- Supports a coolant tray and, through its floor, the planks of a router table. Five lie across the welded frame; 1,500 a year.
- Datum: the middle of the frame's width.
- Below: four joists, each 50 mm wide, centred at 80 and 210 mm to either side.
- At each end: a frame edge, with inner faces 660 mm apart. The edges' tops are 7 mm above the joists and must not touch the tray.
- Above: the tray floor, 1.5 mm thick. M6 screws come down through it at 50, 150 and 250 mm to either side, and reach 9.5 mm below it.
- Load: four of the five share 1,000 N of work. The table may sink 0.1 mm in all.
- All five tops must lie in one plane, although the frame warps in welding.

Flatness after welding rules the design. The bearer is S235 flat bar, 40 mm wide, 10 mm thick and 660 mm long, welded to joists and edges. Only then are all five faced together, down to 8 mm. A folded or hollow bearer would have no metal to spare for that.

At 8 mm the top stands 1 mm above the frame's edges, so the tray rests on the bearers alone. The thickness also gives each M6 screw 8 mm of thread, and the screw tips come through by 1.5 mm. The holes miss the joists, the nearest by 2 mm, so the tips have room.

The longest free length is 110 mm, between the inner joists, and is held at both ends. The 95 mm outside each outer joist is softer: with 250 N over 600 mm it would bend 0.01 mm as a cantilever, and the frame's edge helps it.

CAD program (CadQuery, mm):

```python
"""Table bearer, as faced on the welded frame. The bar is 10 mm thick before that."""

import cadquery as cq

TRAY_X = 380
PLANK_W = 100
EDGE_W = 50
BEARER_W = 40
BEARER_T = 8

result = (
    cq.Workplane("XY")
    .box(2 * (TRAY_X - EDGE_W), BEARER_W, BEARER_T, centered=(True, True, False))
    .faces(">Z")
    .workplane(origin=(0, 0, BEARER_T))
    .rarray(PLANK_W, 1, 6, 1)
    .hole(6)
)
```
